Our glands are often installed before their cable. Until then, something must close the passage, and the fitter must be able to tip it out by hand once the clamping screw is off.

It lies in a 30.4 mm bore. On one side is a rubber sleeve, 30 mm outside with a 20.4 mm hole, which seals against it. On the other is a loose metal ring, 30 mm outside, 21 mm hole and 1.21 mm thick, backed by the screw's end face, which begins at 24.8 mm in diameter. Test pressure is 30 bar from the rubber's side, and the piece must not yield. It may take up to 2 mm of the bore's length. Outdoor use; 20,000 a year.

A plain flat disc is enough, since the rubber seals on its face and the screw holds it there. At 30 mm across it drops out freely but stays centred within 0.2 mm.

Thickness is the real choice. I treat the disc as simply supported at 24.8 mm and ignore any help from the ring. The stress at its centre is 1.25 x 3 x 12.4²/t². At 1.52 mm that is 250 MPa, against about 360 MPa for half-hard C260 brass. At 1.21 mm it would be 390 MPa, and by this sum the disc would yield. So it is 1.52 mm stock strip, blanked in one stroke and nickel plated. The burr has to be tumbled off, as the rubber seals on this face.

The part in FreeCAD (millimetres):

```python
"""Blanking disc."""

import FreeCAD as App
import Part
from FreeCAD import Vector

INSERT_D = 30
DISC_T = 1.52  # half-hard stock strip; bears 30 bar across the 24.8 mm opening in the screw's end face

disc = Part.makeCylinder(INSERT_D / 2, DISC_T)

result = disc
Part.show(result)
```
